When a lift table is fully lowered, its deck rests on four posts. We need the cross member under the deck plate that meets the posts, one at each end, 600 a year.

It spans the 784 mm between two lengthwise girders, 50 mm deep, and is welded to them and to the plate. Measured from the table's centre line, the posts stand at 281 mm on each side, with flat tops 30 x 30 mm. With a full load each post carries 6 kN, most of which arrives from the girders. The member must survive 1.5 times that.

For transport an M12 eyebolt with a 75 mm shank goes down through the deck plate (5 mm) and this member into a tapped cap 12 mm thick on each post. The lowered deck can stand a millimetre or two out of place. At one end of the table, hinge lugs are welded to the member's side.

Each post stands 111 mm inside the girder that feeds it, so the member bends over the post. If all 6 kN comes from the girder, that is 0.67 kNm, at the very section which the eyebolt hole weakens. A 50 x 30 x 3 box section on edge, less that hole, sees about 210 MPa, or 315 MPa at the overload. S355 stands that; S235 would yield.

The 30 mm width sits squarely on the post's top. The 50 mm depth is level with the girders and leaves 20 mm of the eyebolt's shank below the tube, enough to fill the 12 mm cap. The flat side takes the hinge lugs' welds.

The tube is sawn to 784 mm. Two 16 mm holes go right through it at 281 mm from the middle. They give the M12 shank 2 mm all round for a deck that is slightly out of place, and they vent the hollow during welding.

The model, in CadQuery:

```python
"""Rest tube."""

import cadquery as cq

POST_X = 281
RIB_W, RIB_H, RIB_WALL = 30, 50, 3
TRACK_T = 7
EYEBOLT_HOLE = 16  # the eyebolts pass through the closed deck for transport
ARM_T = 20
INNER_X = 305
PLAY = 1
ROLLER_W = 54
ROLLER_GAP = 5
GIRDER_X = INNER_X + ARM_T + PLAY + ROLLER_W + ROLLER_GAP + TRACK_T
SIDES = (-1, 1)

REST_HOLES = [(0, s * POST_X) for s in SIDES]

w = RIB_W
h = RIB_H
wall = RIB_WALL
length = 2 * GIRDER_X

bore = (
    cq.Workplane("XY")
    .box(w - 2 * wall, h - 2 * wall, length)
    .edges("|Z")
    .fillet(0.5 * wall)
)
holes = (
    cq.Workplane("XZ", origin=(0, h / 2, 0))
    .pushPoints(REST_HOLES)
    .circle(EYEBOLT_HOLE / 2)
    .extrude(h + 2)
)
tube = (
    cq.Workplane("XY")
    .box(w, h, length)
    .edges("|Z")
    .fillet(1.5 * wall)
    .cut(bore)
    .cut(holes)
)

result = tube
```
